- The fixed internal gear of a one-stage planetary gearbox, and the outer wall between its two end housings.
- Datum: rear face z = 0; front face z = 32.5.
- Three planets: module 0.6, 27 teeth, 20°, centres 13.5 mm from the axis, z = 6.1 to 17.1. They turn in a 41 mm carrier, z = 2.3 to 21.3.
- Rear neighbour: 60 mm across, spigot 45.99 mm, 1.8 mm long, four M3 reaching 6.5 mm in.
- Front neighbour: 60 mm across, sleeve 9.5 mm long, 45.98 mm over the 4 mm next to its flange, four M4 reaching 7 mm in.
- All screws on a 52 mm circle at 0°, 90°, 180° and 270°.
- Shock: 20 N m on the teeth, 25 N m through the front joint.
- Backlash at this mesh about 0.03 mm, half of it already in the planets.
- Grease inside, IP54 outside; 5,000 a year.

Planets of 16.2 mm pitch diameter on a 13.5 mm orbit need a ring of 2 x (13.5 + 8.1) = 43.2 mm, which is 72 teeth. At 20 N m each planet pushes with 20/(3 x 0.0216), about 310 N. I use 42CrMo4 tube, quenched and tempered before cutting, so no hardening distorts the teeth.

Both end bores are 46 mm, wider than the 44.7 mm across the tooth roots, so a broach passes straight through. They are then ground from the teeth, which puts both neighbours on the gear's own axis. The rear bore is 2.2 mm deep and the front one 10 mm, each a little deeper than what enters it.

The tips stand at 42.2 mm, 0.2 more than standard, to clear the planets' root fillets; the carrier has 0.6 mm a side. The tooth gaps are 0.015 mm wide of nominal for backlash.

With a 60 mm outside, the M4 threads have 2 mm of steel outside them and 1 mm inside. Nickel plating protects the outside.

CAD program (build123d, mm):

```python
"""Ring gear housing."""

import functools
from math import acos, cos, degrees, hypot, pi, radians, sin, sqrt, tan
from build123d import *

EDGE, LEAD_IN = 0.3, 0.5
PITCH = {2.5: 0.45, 3: 0.5, 4: 0.7, 5: 0.8, 12: 1.5, 15: 0.75}
TAP_DRILL = {2.5: 2.05, 3: 2.5, 4: 3.3, 5: 4.2, 12: 10.5, 15: 14.25}
DRILL_POINT = 140
BODY_D = 60
GEAR_HOUSING_L = 32.5
BOLT_PCD = 52
MODULE = 0.6
SUN_TEETH = 18
PLANET_TEETH = 27
PRESSURE_ANGLE = 20
RING_TEETH = SUN_TEETH + 2 * PLANET_TEETH
RING_TIP_RELIEF = 0.2  # on diameter: the ring's tips clear the fillets of the planets
THINNING = 0.015
GEAR_REGISTER, REAR_COUNTERBORE, FRONT_COUNTERBORE, HOUSING_THREAD = 46, 2.2, 10, 8.5


def polar(r, angle):
    return r * cos(radians(angle)), r * sin(radians(angle))


def circle_of(pcd, first, count=4):
    return [polar(pcd / 2, first + k * 360 / count) for k in range(count)]


def chamfered(outline):
    """(diameter, z) points of an outline whose corners may name a chamfer as a third number."""
    points = []
    for k, (d, z, *size) in enumerate(outline):
        if not size:
            points.append((d, z))
            continue
        for d2, z2, *_ in (outline[k - 1], outline[k + 1]):
            share = size[0] / hypot((d2 - d) / 2, z2 - z)
            points.append((d + (d2 - d) * share, z + (z2 - z) * share))
    return points


def half_section(outside, inside=()):
    """The sketch to revolve about z. Both outlines run with rising z; without an inside the piece is solid."""
    inside = list(inside) or [(0, outside[0][1]), (0, outside[-1][1])]
    loop = [*outside, *inside[::-1]]
    points = chamfered([loop[-1][:2], *loop, loop[0][:2]])[1:-1]
    return Plane.XZ * Face(Wire.make_polygon([(d / 2, z) for d, z in points]))


def drill_tip(d):
    return d / 2 / tan(radians(DRILL_POINT / 2))


def drill_depth(m, thread):
    return thread + 3 * PITCH[m]


@functools.cache
def blind_thread(m, thread):
    """A blind tapped hole, from z = 0 down."""
    core, depth = TAP_DRILL[m], drill_depth(m, thread)
    with BuildPart() as hole:
        revolve(half_section([(core, -depth), (core, -thread), (m, -thread), (m, 0)], [(0, -depth - drill_tip(core)), (0, 0)]), Axis.Z)
    return hole.part


def flank(teeth, low, high, thickness, steps=4):
    """(radius, half angle) along an involute tooth of that thickness on the pitch circle."""
    pitch_r = MODULE * teeth / 2
    base_r = pitch_r * cos(radians(PRESSURE_ANGLE))
    involute = lambda r: tan(acos(base_r / r)) - acos(base_r / r)
    roll = [sqrt(max(r, base_r) ** 2 - base_r ** 2) for r in (low, high)]
    radii = [hypot(base_r, roll[0] + (roll[1] - roll[0]) * k / steps) for k in range(steps + 1)]
    return [(r, degrees(thickness / 2 / pitch_r + involute(pitch_r) - involute(r))) for r in radii]


def gear_profile(teeth, low, high, thickness):
    """A spur gear's outline with a tooth on +x; for a ring gear, the outline of its gaps."""
    side, step, edges = flank(teeth, low, high, thickness), 360 / teeth, []
    foot = side[0][1]
    for at in (k * step for k in range(teeth)):
        for way in (-1, 1):
            edges.append(Edge.make_spline([Vector(polar(r, at + way * a)) for r, a in side]))
            if side[0][0] > low + 0.01:
                edges.append(Edge.make_line(polar(low, at + way * foot), polar(side[0][0], at + way * foot)))
        edges.append(Edge.make_three_point_arc(*(polar(high, at + way * side[-1][1]) for way in (-1, 0, 1))))
        edges.append(Edge.make_three_point_arc(*(polar(low, at + a) for a in (foot, step / 2, step - foot))))
    return Face(Wire(edges))


RING_BORE_D = MODULE * (RING_TEETH - 2) + RING_TIP_RELIEF
RING_GAPS = (RING_TEETH, RING_BORE_D / 2, MODULE * (RING_TEETH / 2 + 1.25), MODULE * pi / 2 + THINNING)
GEAR_SCREWS = circle_of(BOLT_PCD, 0)
TEETH_END = GEAR_HOUSING_L - FRONT_COUNTERBORE
GEAR_HOUSING_OUTSIDE = [(BODY_D, 0, EDGE), (BODY_D, GEAR_HOUSING_L, EDGE)]


def gear_housing_inside(stock=0, bore=RING_BORE_D):
    register = GEAR_REGISTER - stock
    return [(register, 0, LEAD_IN), (register, REAR_COUNTERBORE), (bore, REAR_COUNTERBORE), (bore, TEETH_END), (register, TEETH_END), (register, GEAR_HOUSING_L, LEAD_IN)]


with BuildPart() as housing:
    revolve(half_section(GEAR_HOUSING_OUTSIDE, gear_housing_inside(bore=RING_BORE_D - 1)), Axis.Z)
    extrude(gear_profile(*RING_GAPS), GEAR_HOUSING_L, dir=(0, 0, 1), mode=Mode.SUBTRACT)
    with Locations(*GEAR_SCREWS):
        add(blind_thread(3, HOUSING_THREAD), rotation=(180, 0, 0), mode=Mode.SUBTRACT)
    with Locations(Plane.XY.offset(GEAR_HOUSING_L)), Locations(*GEAR_SCREWS):  # this end carries the output torque
        add(blind_thread(4, HOUSING_THREAD), mode=Mode.SUBTRACT)

result = housing.part
```
